This part closes the top of a toy quadcopter's battery bay, keeps the pouch away from live pins, and holds it in until a thumb lets it slide out toward the tail. From the tray's rim as z = 0, with y toward the nose, the 17 g pouch (45 x 25 x 8.5 mm) lies between x = ±13 with its tail at y = -12.5, over a floor at z = -9.8; the tray's left wall opens from x = -13 at y = 33.5 to -17.1 at y = -11.5, and above are board pins down to z = 2.3 and screw heads down to 1.6, over y = ±23. It is clamped under frame bosses that end at z = 1.2, by 1.7 mm screws at x = ±20.2, y = -4.5 and 13, over 1.6 mm pegs at x = 15.8 beside the right-hand ones, passes 98 N up in a belly landing, and has the frame's nose wall above its front end at z = 2; yearly need 100,000.

One moulding can be both lid and catch, which saves a spring. ABS bends often enough for that at about 1% strain. The sheet is 1.2 mm thick, so it stays 0.4 mm under the screw heads. It covers the underside of the board except round the catch and at the board's long edges, and its tail end flares up by 1.5 mm to guide the pouch in.

The catch is a tongue beside the pouch, 1.4 mm thick and free over 24 mm to its hook. The hook reaches 2.5 mm inward. Moved 2.7 mm, until the tray's wall stops it, the tongue strains 1.5 x 1.4 x 2.7 / 24² = 1%, and a thumb needs about 2 N. Its root runs on 8.5 mm as a rib under the sheet, between round slot ends, so the bend doesn't start at a sharp corner.

Ears spread the landing load to the bosses. An 18 mm rib at the front bears on the nose wall after 0.1 mm. A hard tail-first knock levers the hook outward and is to be tested.

CAD program (CadQuery, mm):

```python
"""Bay roof. It shuts the battery off from the board, guides it in, and carries the catch. The tray's rim, z = 0 in the brief, lies at z = 24 here."""

import math

import cadquery as cq

PARTING_Z = 26  # underside of the frame's nose wall
TRAY_CLEARANCE_D = 2.1
CELL_W = 25
CELL_L = 45
CELL_Y = 10
BAY_PLAY = 0.5
ROOF_Z, ROOF_T, ROOF_REAR, ROOF_LIP = 24, 1.2, -22, (2.6, 1.5)  # the roof runs on under the board's whole length, and its lip flares up: run, rise
ROOF_STOP_W, ROOF_STOP_GAP = 18, 0.1  # a rib that bears on the frame's nose wall in a belly landing
TRAY_WALL = 1.3
TRAY_ROUND = 0.5
TRAY_REAR = -11.5
TRAY_SCREW_X, TRAY_SCREW_Y = 20.2, (-4.5, 13)
EAR_W = 6.4
DOWEL_X, DOWEL_D = 15.8, 1.6  # two pegs on the tray's right ears locate the roof
CATCH_T, CATCH_L, CATCH_Z, CATCH_SLOT = 1.4, 24, 14.8, 1  # a tongue beside the cell, which a thumb pushes outward
CATCH_ROOT, CATCH_ROOT_T = 8.5, 1.1  # it runs on under the roof as a rib, which narrows with the tray's left wall
CATCH_HOOK, CATCH_RAMP, CATCH_TRAVEL = 2.5, 4.3, 2.7  # the tray's left wall stops it just past release

TRAY_SCREWS = [(s * TRAY_SCREW_X, y) for y in TRAY_SCREW_Y for s in (1, -1)]
ROOF_TOP = ROOF_Z + ROOF_T
BAY_X, BAY_FRONT, BAY_REAR = CELL_W / 2 + BAY_PLAY, CELL_Y + CELL_L / 2 + 2 * BAY_PLAY, CELL_Y - CELL_L / 2  # the cell lies against the catch


def bay_side(s, y):
    """How far the right (1) or left (-1) wall stands from the middle at y: the left one opens rearward to give the catch its room."""
    return BAY_X + (s < 0) * (CATCH_T + CATCH_TRAVEL) * (BAY_FRONT - y) / (BAY_FRONT - TRAY_REAR)


def bay_plan(out, rear):
    """The bay's outline, grown by out at its sides and front."""
    front = BAY_FRONT + out
    return [(s * (bay_side(s, y) + out), y) for s, y in ((-1, rear), (1, rear), (1, front), (-1, front))]


def roof_side(top):
    """The roof's side view across its whole width, up to top."""
    (run, rise), front = ROOF_LIP, BAY_FRONT + TRAY_WALL + 1
    under = [(ROOF_REAR - run - 1, ROOF_Z + rise), (ROOF_REAR - run, ROOF_Z + rise), (ROOF_REAR, ROOF_Z), (front, ROOF_Z)]
    over = [(y, z + top) for y, z in reversed(under)]
    return cq.Workplane("YZ", origin=(-40, 0, 0)).polyline(under + over).close().extrude(80)


root, nose = BAY_REAR + CATCH_L, BAY_FRONT + TRAY_WALL
inner, outer, hook = -BAY_X, -BAY_X - CATCH_T, CATCH_HOOK - BAY_X
tail, strip = BAY_REAR - CATCH_RAMP - 0.7, TRAY_SCREW_Y[0] - EAR_W / 2

plan = cq.Workplane("XY", origin=(0, 0, ROOF_Z))
roof = plan.polyline(bay_plan(TRAY_WALL, strip)).close().extrude(5)
roof = roof.edges("|Z").edges(">Y").fillet(TRAY_ROUND + TRAY_WALL)
roof = (
    roof
    .union(
        plan.moveTo(0, ROOF_REAR - ROOF_LIP[0])
        .rect(2 * (BAY_X + TRAY_WALL), strip - ROOF_REAR + ROOF_LIP[0], centered=(True, False))
        .extrude(5)
    )
    .union(plan.pushPoints([(0, y) for y in TRAY_SCREW_Y]).slot2D(2 * TRAY_SCREW_X - 1.6 + EAR_W, EAR_W).extrude(5))
    .union(
        plan.moveTo(-TRAY_SCREW_X, TRAY_SCREW_Y[0])
        .rect(TRAY_SCREW_X, TRAY_SCREW_Y[1] - TRAY_SCREW_Y[0], centered=False)
        .extrude(5)
    )  # it ties the left ears together beside the catch
    .cut(
        plan.polyline([
            (inner + CATCH_SLOT, root),
            (outer - CATCH_SLOT, root),
            (outer - CATCH_TRAVEL, strip),
            (outer - CATCH_TRAVEL, ROOF_REAR - 5),
            (inner + CATCH_SLOT, ROOF_REAR - 5),
        ]).close().extrude(5)
    )  # the catch swings in this slot
    .cut(
        plan.pushPoints([(inner + CATCH_SLOT / 2, root), (outer - CATCH_SLOT / 2, root)])
        .circle(CATCH_SLOT / 2)
        .extrude(5)
    )  # the slot ends round on each side of the root
    .cut(
        plan.polyline([(inner, BAY_REAR + 1), (inner, tail - 2), (hook + 1, BAY_REAR - 1), (hook + 1, BAY_REAR + 1)])
        .close()
        .extrude(5)
    )
    .cut(plan.pushPoints(TRAY_SCREWS).circle(TRAY_CLEARANCE_D / 2).extrude(5))
    .cut(plan.pushPoints([(DOWEL_X, y) for y in TRAY_SCREW_Y]).circle(DOWEL_D / 2 + 0.1).extrude(5))
    .intersect(roof_side(ROOF_T))
)

# the catch narrows downward by 0.55 degrees on each side
catch_h = ROOF_TOP - CATCH_Z
catch_top = cq.Wire.makePolygon(
    [
        cq.Vector(x, y, ROOF_TOP)
        for x, y in (
            (inner, root + CATCH_ROOT),
            (inner - CATCH_ROOT_T, root + CATCH_ROOT),
            (outer, root + CATCH_ROOT / 2),
            (outer, tail),
            (inner, tail),
            (hook, tail + CATCH_RAMP),
            (hook, BAY_REAR),
            (inner, BAY_REAR),
        )
    ],
    close=True,
)
catch_low = catch_top.offset2D(-catch_h * math.tan(math.radians(0.55)), "intersection")[0]
catch = cq.Solid.makeLoft([catch_top, catch_low.moved(cq.Location(cq.Vector(0, 0, -catch_h)))])
roof = roof.union(cq.Workplane(obj=catch))

stop_y0, stop_y1 = BAY_FRONT + 0.1, nose - 0.05
stop_h = PARTING_Z - ROOF_STOP_GAP - ROOF_TOP
stop = (
    cq.Workplane("XY", origin=(0, (stop_y0 + stop_y1) / 2, ROOF_TOP))
    .rect(ROOF_STOP_W, stop_y1 - stop_y0)
    .extrude(stop_h, taper=math.degrees(math.atan(0.05 / stop_h)))
)

result = roof.union(stop)
```
